Under the circuit board of a small quadcopter, this part holds a battery that the owner slides in from the tail and pulls out by a tab, without tools; 100,000 are needed a year. With the datum at the centre of the board's underside and y toward the tail, 1.2 mm screws with heads 1.9 mm wide and 0.7 mm high come up from below at (0, -12.7) and (±5.8, 9.8), their heads bearing 0.8 mm under the board and kept off the soft pouch, and a foam pad 6 mm wide, from y = -6 to 3, pushes down with about 2 N when squeezed to 1.5 mm. The pouch is 23 x 16 x 5 mm and may swell by 0.7 mm, a circuit 2 mm long and 3.6 mm thick sits centred on its tail end, and a fall tail first throws it backward with 3.2 N, in dry or damp air.

The battery must pass a catch by hand and stay behind it in a fall, so the part needs some spring: moulded PA6. It is an open frame 18 mm wide, with walls that thin from 0.8 mm at the nose to 0.6 mm at the tail as the bay widens, cut away to two hoops and two bands that turn up round the pouch's nose. Clear of the springy shoe, the bay is at least 5.7 mm high, which leaves 0.7 mm for swelling. The nose screw's post therefore ends level with the bay's roof; 0.4 mm longer, it would leave only 0.3 mm over the pouch's front edge. On the way out a fully swollen pouch, 5.7 mm thick, must also pass over the lip's crest. A rear hoop with its roof in line with the rest of the bay would leave it only 5.3 mm there, so that roof and the undersides of the screw ears sit 0.4 mm higher, 5.7 mm above the crest. The raised roof is 0.6 mm thick and spans the two rails, with 1.1 mm free between it and the board. From there the shoe slopes down and is level again before it reaches the foam, which so keeps its 1.5 mm; the pull on a swollen battery, which squeezes the foam harder, is still to be tried.

Behind the pouch a 0.6 mm lip fits under the raised end circuit. Its 25 degree ramp lets the battery in easily, and its 60 degree back resists it going out. The lip stands on a tongue 1.4 mm thick, deepened by a sill, so the battery has to rise rather than the tongue bend.

A 6 mm wide shoe in the roof passes the foam's force to the pouch through two runners. The foam does the pressing, because a thin nylon tongue is soft when damp. The screw heads sit in pockets, 1.5 mm above the pouch.

The part in CadQuery (millimetres):

```python
"""Battery cradle. z = 0 lies 4.8 mm above the board's underside; x and y are measured from the board's centre."""

import math
import cadquery as cq

DRAFT = 1
BOARD_TOP, BOARD_T = -4.0, 0.8
BOARD_UNDER = BOARD_TOP - BOARD_T
SCREWS = [(0, -12.7), (-5.8, 9.8), (5.8, 9.8)]
SCREW_CLEAR_D = 1.4
CRADLE_W, CRADLE_TOP, CRADLE_BOTTOM, CRADLE_WALL, CRADLE_EDGE = 18, -6.3, -13.6, 0.8, 1.1
CRADLE_FRONT, CRADLE_REAR, HOOP_W = -11, 8.4, 2.0
FINGER_X, FINGER_W, FINGER_Y = 4.8, 3.0, -12.5
RAIL_X, RAIL_W = 8.3, 0.8
SIDE_WINDOW = (12, 3.2)
SEAT_Z, EAR_W, EAR_Z = -5.6, 3.5, -6.5  # the screw heads bear here, sunk in pockets that keep them off the pouch
NOSE_POST_D, NOSE_POST_Z, HEAD_POCKET_D = 3.3, -7.1, 2.1
ROOF_T = 0.6  # the rear hoop's roof, level with the ears' undersides, so that a cell swollen by 0.7 passes over the lip
CELL_L = 23
CELL_T = 5
LIP_W, LIP_H, LIP_LAND, LIP_OUT, LIP_IN, CELL_PLAY = 5, 0.6, 0.3, 60, 25, 0.1
SILL_H = 0.6  # deepens the tongue and the rear hoop's floor, so that the lip keeps the cell in a crash tail first
SHOE_W, SHOE_TIP, SHOE_BEND = 6, -6, 3.2  # a tongue of the roof between foam and cell; behind the foam it climbs to the rear hoop
RUNNER_W, RUNNER_HEEL, RUNNER_END = 1.2, 0, 4  # under each of its edges: flat from the tip, then a ramp to the rear
BAY_Z = (CRADLE_TOP + CRADLE_BOTTOM) / 2
BAY_H = CRADLE_TOP - CRADLE_BOTTOM - 2 * CRADLE_WALL
BAY_DRAFT = 0.55
CELL_Y, CELL_Z = FINGER_Y + CRADLE_WALL, BAY_Z - BAY_H / 2
LIP_Y = CELL_Y + CELL_L + CELL_PLAY
LIP_CREST = LIP_Y + LIP_H / math.tan(math.radians(LIP_OUT))


def bay_core(rear):
    """The cell's bay, which widens toward its open rear."""
    sections = []
    for y in (CELL_Y, rear):
        grow = 2 * (y - CELL_Y) * math.tan(math.radians(BAY_DRAFT))
        section = (
            cq.Sketch()
            .rect(CRADLE_W - 2 * CRADLE_WALL + grow, BAY_H + grow)
            .vertices()
            .fillet(CRADLE_EDGE - CRADLE_WALL + grow / 2)
        )
        sections.append(section.moved(cq.Location((0, 0, -y))))
    return cq.Workplane("XZ", origin=(0, 0, BAY_Z)).placeSketch(*sections).loft(ruled=True)


middle, length, bay = (CRADLE_FRONT + CRADLE_REAR) / 2, CRADLE_REAR - CRADLE_FRONT, bay_core(CRADLE_REAR)
gap, nose, ears = length - 2 * HOOP_W, SCREWS[0], SCREWS[1:]
hoop_y = CRADLE_REAR - HOOP_W / 2

# a sleeve, with two rails that bear on the board
rail_h = BOARD_UNDER - CRADLE_TOP + CRADLE_WALL
rails = (
    cq.Workplane("XZ", origin=(0, CRADLE_REAR, BOARD_UNDER - rail_h / 2))
    .pushPoints([(RAIL_X, 0), (-RAIL_X, 0)])
    .rect(RAIL_W, rail_h)
    .extrude(length)
)
cradle = (
    cq.Workplane("XZ", origin=(0, CRADLE_REAR, BAY_Z))
    .rect(CRADLE_W, CRADLE_TOP - CRADLE_BOTTOM)
    .extrude(length)
    .edges("|Y")
    .fillet(CRADLE_EDGE)
    .union(rails)
)

# opened above and below, which leaves two hoops and two bands
opening = cq.Workplane(origin=(0, middle, BAY_Z))
cradle = cradle.cut(opening.rect(2 * RAIL_X - RAIL_W, gap).extrude(BAY_H + 2))
opening = cq.Workplane(origin=(0, middle, BAY_Z))
cradle = cradle.cut(opening.rect(2 * FINGER_X - FINGER_W, gap).extrude(-BAY_H))

# the rear hoop's roof, raised between the rails
under_roof = cq.Workplane(origin=(0, hoop_y, EAR_Z)).rect(2 * RAIL_X - RAIL_W, HOOP_W).extrude(BAY_Z - EAR_Z)
hoop_roof = cq.Workplane(origin=(0, hoop_y, EAR_Z)).rect(2 * RAIL_X, HOOP_W).extrude(ROOF_T)
cradle = cradle.cut(under_roof).union(hoop_roof)

# the shoe, which the foam presses down
root, roof, sole = CRADLE_REAR - HOOP_W, EAR_Z + ROOF_T, CRADLE_TOP - CRADLE_WALL
shoe = (
    cq.Workplane("YZ")
    .polyline([
        (SHOE_TIP, CRADLE_TOP), (SHOE_TIP, sole), (SHOE_BEND - CRADLE_WALL, sole), (root, EAR_Z), (CRADLE_REAR, EAR_Z),
        (CRADLE_REAR, roof), (root, roof), (SHOE_BEND, CRADLE_TOP),
    ])
    .close()
    .extrude(SHOE_W / 2, both=True)
)
window = (
    cq.Workplane("YZ", origin=(0, middle, BAY_Z))
    .rect(*SIDE_WINDOW)
    .extrude(CRADLE_W, both=True)
    .edges("|X")
    .fillet(1.2)
)
cradle = cradle.union(shoe).cut(window)

# the bands turn up round the cell's nose and back to the front hoop
finger_l, finger_h = CRADLE_FRONT - FINGER_Y + CRADLE_WALL, CRADLE_TOP - BAY_Z
inset = finger_h * math.tan(math.radians(DRAFT))
fingers = (
    cq.Workplane("XZ", origin=(0, FINGER_Y + finger_l / 2, BAY_Z))
    .pushPoints([(FINGER_X, 0), (-FINGER_X, 0)])
    .wedge(FINGER_W, finger_h, finger_l, inset, inset, FINGER_W - inset, finger_l - inset, centered=(True, False, True))
    .mirror("XY", (0, 0, BAY_Z), union=True)
    .edges("|X")
    .edges(">Z")
    .edges("<Y")
    .fillet(CRADLE_EDGE)
)

# two ears behind the rear hoop
ear_l = ears[0][1] - CRADLE_REAR + HOOP_W / 2
ear_rounds = cq.Workplane(origin=(0, 0, BOARD_UNDER)).pushPoints(ears).circle(EAR_W / 2).extrude(EAR_Z - BOARD_UNDER)
ear_roots = (
    cq.Workplane(origin=(0, -ear_l / 2, BOARD_UNDER))
    .pushPoints(ears)
    .rect(EAR_W, ear_l)
    .extrude(EAR_Z - BOARD_UNDER)
)
cradle = cradle.union(fingers).union(ear_rounds).union(ear_roots).cut(bay)

# nose post, on a tongue from the front hoop
nose_l = CRADLE_FRONT + HOOP_W - nose[1]
post = cq.Workplane(origin=(*nose, BOARD_UNDER)).circle(NOSE_POST_D / 2).extrude(NOSE_POST_Z - BOARD_UNDER)
nose_tongue = (
    cq.Workplane(origin=(nose[0], nose[1] + nose_l / 2, BOARD_UNDER))
    .rect(EAR_W - 1, nose_l)
    .extrude(CRADLE_TOP - CRADLE_WALL - BOARD_UNDER)
)
cradle = cradle.union(post).union(nose_tongue)

screw_holes = (
    cq.Workplane(origin=(0, 0, BOARD_UNDER)).pushPoints(SCREWS).circle(SCREW_CLEAR_D / 2).extrude(SEAT_Z - BOARD_UNDER)
)
head_pockets = (
    cq.Workplane(origin=(0, 0, SEAT_Z)).pushPoints(SCREWS).circle(HEAD_POCKET_D / 2).extrude(NOSE_POST_Z - SEAT_Z)
)
# the ears' pockets open to the rear
ear_slots = (
    cq.Workplane(origin=(0, EAR_W / 2, SEAT_Z)).pushPoints(ears).rect(HEAD_POCKET_D, EAR_W).extrude(EAR_Z - SEAT_Z)
)
cradle = cradle.cut(screw_holes).cut(head_pockets).cut(ear_slots)

# the cell slides in under the shoe's runners
sole, root = CELL_Z + CELL_T, CRADLE_TOP - CRADLE_WALL / 2
for side in (1, -1):
    runner = (
        cq.Workplane("YZ", origin=(side * (SHOE_W - RUNNER_W) / 2, 0, 0))
        .polyline([(SHOE_TIP, root), (SHOE_TIP, sole), (RUNNER_HEEL, sole), (RUNNER_END, root)])
        .close()
        .extrude(RUNNER_W / 2, both=True)
    )
    cradle = cradle.union(runner)

# the sill under the rear hoop
sill = cq.Workplane(origin=(0, hoop_y, CRADLE_BOTTOM)).rect(CRADLE_W - 2 * CRADLE_EDGE, HOOP_W).extrude(-SILL_H)

# the tongue behind the rear hoop, with its lip
root, crest, under = CRADLE_REAR - HOOP_W, CELL_Z + LIP_H, CRADLE_BOTTOM - SILL_H
tip = LIP_CREST + LIP_LAND + LIP_H / math.tan(math.radians(LIP_IN))
tongue = (
    cq.Workplane("YZ")
    .polyline([
        (root, under), (tip, under), (tip, CELL_Z), (LIP_CREST + LIP_LAND, crest), (LIP_CREST, crest),
        (LIP_Y, CELL_Z), (root, CELL_Z),
    ])
    .close()
    .extrude(LIP_W / 2, both=True)
)

result = cradle.union(sill).union(tongue)
```
